Four screws close the foot of our electrophoresis column, and users undo them with wet fingers after every run. I need 1,200 a year.

Take the joint between cap and base as zero. The acrylic cap reaches up to a flat top at 18 mm. Its hole is 7 mm across up to 10 mm, then tapped 1/4-20 from a 5.1 mm drill. The acrylic base below is 7 mm thick and tapped 1/4-20 right through; no screw may stand out beneath it. When the base comes off, the screws must stay in the cap.

The same screws clamp the cap to a casting stand with 1/4-20 holes. There each takes an estimated 190 N and up to 0.5 N m by hand. In a run they sit in conductive buffer at 4 to 50 °C, in the field of a 500 V supply. They are washed in detergent and dilute bleach.

Metal would corrode in buffer with a field across it, so the screw is PET, which also takes up little water and keeps its thread size. It is turned from rod, with the hexagon milled.

The shank is 25 mm long, so it ends flush under the base. Only its last 8 mm is threaded, followed by a 2 mm taper to a 4.8 mm waist. That makes the screw captive: once out of the base, thread and taper fit in the cap's 10 mm clearance bore, and the waist hangs free in the tapped part with 0.15 mm a side. 

At 190 N the waist sees 190 / (π/4 × 4.8²) = 10.5 MPa of pull, and at 0.5 N m up to 16 × 500 / (π × 4.8³) = 23 MPa of shear, together about half of PET's yield. A 0.4 mm radius eases the corner under the head. It spreads the shank to 5.6 mm there, 0.25 mm a side more than the cap's 5.1 mm hole, so under a plain head it would ride on the edge of the thread. The radius therefore sits in a recess in the head's underside, 6.5 mm across and 0.5 mm deep, and ends 0.1 mm above the cap. Only the 4.8 mm waist enters the hole, and the head lies flat on the cap.

The head is a hexagon 12.7 mm across flats and 12.7 mm tall, which gives wet fingers flats to push on.

CAD program (CadQuery, mm):

```python
"""Thumb screw, head up. Zero is the underside of the head, 18 mm above the joint between cap and base."""

import math

import cadquery as cq

BASE_T = 7
CAP_T = 18
SCREW_D = 6.35
SCREW_L = CAP_T + BASE_T
SCREW_THREAD = 8
SCREW_WAIST = 4.8
SCREW_TAPER = 2
SCREW_ROOT = 0.4
RECESS_D, RECESS_H = 6.5, 0.5  # in the head's underside, keeps the root's radius clear of the cap
KNOB_AF, KNOB_D, KNOB_H, KNOB_CHAMFER = 12.7, 14.2, 12.7, 0.8


def turned(*profile):
    """A body of revolution from (radius, height) corners."""
    return cq.Workplane("XZ").polyline(profile).close().revolve(360, (0, 0), (0, 1))


knob, waist, crest, run_out = KNOB_D / 2, SCREW_WAIST / 2, SCREW_D / 2, SCREW_THREAD - SCREW_L
hexagon = cq.Workplane("XY").polygon(6, KNOB_AF / math.cos(math.pi / 6)).extrude(SCREW_L, both=True)

result = (
    turned((0, -SCREW_L), (waist, -SCREW_L), (crest, crest - waist - SCREW_L), (crest, run_out), (waist, run_out + SCREW_TAPER),
           (waist, RECESS_H), (RECESS_D / 2, RECESS_H), (RECESS_D / 2, 0),
           (knob - KNOB_CHAMFER, 0), (knob, KNOB_CHAMFER), (knob, KNOB_H - KNOB_CHAMFER), (knob - KNOB_CHAMFER, KNOB_H), (0, KNOB_H))
    .edges(cq.selectors.BoxSelector((-crest, -crest, RECESS_H - 0.1), (crest, crest, RECESS_H + 0.1), boundingbox=True))
    .fillet(SCREW_ROOT)
    .intersect(hexagon)
)
```
